- A lift motor rises through the arched top of a boom. This part gives the opening a flat, finished rim.
- Datum: the boom's crown and middle, at the motor's station.
- The boom is 117 mm wide. Its top falls by about 6 mm at 37 mm from the middle and 12 mm at 43 mm.
- The hole in its skin is 74 mm across, centred 3 mm inboard.
- The motor's bell, 68 mm across, turns at up to 5,100 rpm. It leans 3 degrees inboard; its axis is 2.8 mm inboard at 3 mm above the crown. It must never touch.
- A vent begins 79 mm from the motor on one side, fore or aft.
- No load but rotor wash and vibration. Rain, sun.
- 160 a year, fixed for good.

The rim has a flat top and an arched underside, so its height runs from 3 mm on the crown to almost 15 mm at the inboard edge. Sintered PA12 makes that wedge without a tool and bonds to the boom; it is filled and painted afterwards.

The bore is 73 mm, centred 3 mm inboard like the hole below. It covers the skin's trimmed edge by half a millimetre. Because the bell leans and the bore is upright, the gap isn't even, but it stays above 1.8 mm.

Outside, the rim is 80 mm wide and 104 mm long, with front and rear edges of 110 mm radius. It ends 52 mm from the motor, well short of the vent, and is the same fore and aft, so one piece fits all four motors. The underside leaves 0.15 mm for glue.

The part in build123d (millimetres):

```python
"""Motor collar. The flat round a motor, bonded on the boom.

The origin lies 535 below the boom's crown, in its middle at the motor's station; x runs outboard, y forward, z up."""

import math
from bisect import bisect
from collections import namedtuple
from functools import cache
from build123d import *

Hull = namedtuple("Hull", "rows nose tail")  # rows: station, centre, half width, bottom, widest line, top, fullness; domes: depth, fullness
BOND = 0.15  # a glue line
DRAFT = 3
CONDUIT = 1020
BOOM_Z = 437
BOOM_NOSE = 185
CONE_X, CONE_END = -11, 2350
BOOM = Hull(((BOOM_NOSE, 0, 58.5, 382, BOOM_Z, 535, 4), (1755, 0, 58.5, 382, BOOM_Z, 535, 4), (1820, 0, 53, 387, BOOM_Z, 534, 3.7), (1885, 0, 46, 395, BOOM_Z, 533, 3.3),
             (2018, -7, 34, 416, 456, 529, 2.8), (2100, -10, 28, 431, 468, 526, 2.6), (2170, CONE_X, 23, 443, 477, 524, 2.5), (CONE_END, CONE_X, 9, 477, 497, 516, 2.2)), (60, 2.0), (16, 2.0))
MOTOR_D = 68
COLLAR = (80, 104)
COLLAR_X = -3
COLLAR_Z = 538
AFT = (0, -1, 0)
RIGHT = (1, 0, 0)


def at(x, station, z):
    return Vector(x, -station, z)


def aim(point, z_dir, x_dir=None):
    return Plane(point, x_dir=x_dir, z_dir=z_dir).location


def upright(station, z, x=0):
    """The place of a frame across the aircraft: x to the right, y up, z aft."""
    return aim(at(x, station, z), AFT, RIGHT)


def blend(rows, at):
    """The row at a place, on curves that pass through the given rows and never overshoot them."""
    rates = [[(v - u) / (b[0] - a[0]) for u, v in zip(a, b)] for a, b in zip(rows, rows[1:])]
    slopes = [rates[0], *([2 * p * q / (p + q) if p * q > 0 else 0 for p, q in zip(a, b)] for a, b in zip(rates, rates[1:])), rates[-1]]
    k = min(max(bisect([r[0] for r in rows], at) - 1, 0), len(rows) - 2)
    h = rows[k + 1][0] - rows[k][0]
    t = (at - rows[k][0]) / h
    return [(1 + 2 * t) * (1 - t) ** 2 * a + t * (1 - t) ** 2 * h * p + t * t * (3 - 2 * t) * b + t * t * (t - 1) * h * q for a, b, p, q in zip(rows[k], rows[k + 1], slopes[k], slopes[k + 1])]


@cache
def hull_row(hull, station):
    """Centre, half width, bottom, widest line, top and fullness at a station, with the domed ends."""
    _, x, half, low, mid, top, full = blend(hull.rows, station)
    for dome, depth in ((hull.nose, station - hull.rows[0][0]), (hull.tail, hull.rows[-1][0] - station)):
        if dome and depth < dome[0]:
            f = (1 - (1 - depth / dome[0]) ** dome[1]) ** (1 / dome[1])
            half, low, top = half * f, mid + (low - mid) * f, mid + (top - mid) * f
    return x, half, low, mid, top, full


def hull_point(hull, station, angle, side):
    """A point of the skin: the angle runs from the right rim (0) to the left one (180), above (side 1) or below (-1)."""
    x, half, low, mid, top, full = hull_row(hull, station)
    c, s = math.cos(math.radians(angle)), math.sin(math.radians(angle))
    r, high = (abs(c) ** full + abs(s) ** full) ** (-1 / full), top - mid if side > 0 else mid - low
    return Vector(x + (half - math.tan(math.radians(DRAFT)) * high * r * s) * r * c, -station, mid + side * high * r * s)


def hull_plane(hull, station, angle, side, inset=0.0):
    """The plane that touches the skin there, set in by a wall; it faces outward."""
    along = hull_point(hull, station + 0.001, angle, side) - hull_point(hull, station - 0.001, angle, side)
    across = hull_point(hull, station, angle + 0.01, side) - hull_point(hull, station, angle - 0.01, side)
    out = across.normalized().cross(along.normalized()).normalized() * side
    return Plane(hull_point(hull, station, angle, side) - out * inset, x_dir=along, z_dir=out)


def hull_arc(hull, station, side, inset, flat):
    """Points across half of the hull, a wall inside the skin; flat keeps them in one plane."""
    places = [hull_plane(hull, station, 180 * k / 20, side, inset).origin for k in range(21)]
    y, mid = sum(p.Y for p in places) / len(places), hull_row(hull, station)[3]
    return [Vector(p.X, y if flat else p.Y, mid if k in (0, 20) else p.Z) for k, p in enumerate(places)]


def curve(points):
    return Edge.make_spline(points, parameters=list(range(len(points))))


def hull_outline(hull, station, inset, datum):
    """A section as a flat face, with its heights counted from a datum."""
    above, below = ([Vector(p.X, p.Z - datum) for p in hull_arc(hull, station, side, inset, True)] for side in (1, -1))
    return Face(Wire([curve(above[::-1]), curve([above[0], *below[1:-1], above[-1]])]))


def boom_bar(inset, length=500):
    """The boom's even section, at a depth under its skin, about station 0."""
    return Solid.extrude(upright(-length / 2, 0) * hull_outline(BOOM, CONDUIT, inset, 0), (0, -length, 0))


width, length = COLLAR
with BuildPart() as collar:
    with BuildSketch(Plane.XY.offset(COLLAR_Z)):
        with Locations((COLLAR_X, 0)):
            for side in (1, -1):
                with Locations((0, side * (110 - length / 2))):
                    Circle(110, mode=Mode.ADD if side > 0 else Mode.INTERSECT)
            Rectangle(width, 2 * length, mode=Mode.INTERSECT)
            Circle(MOTOR_D / 2 + 2.5, mode=Mode.SUBTRACT)
    extrude(amount=-22)
    add(boom_bar(-BOND), mode=Mode.SUBTRACT)

result = collar.part
```
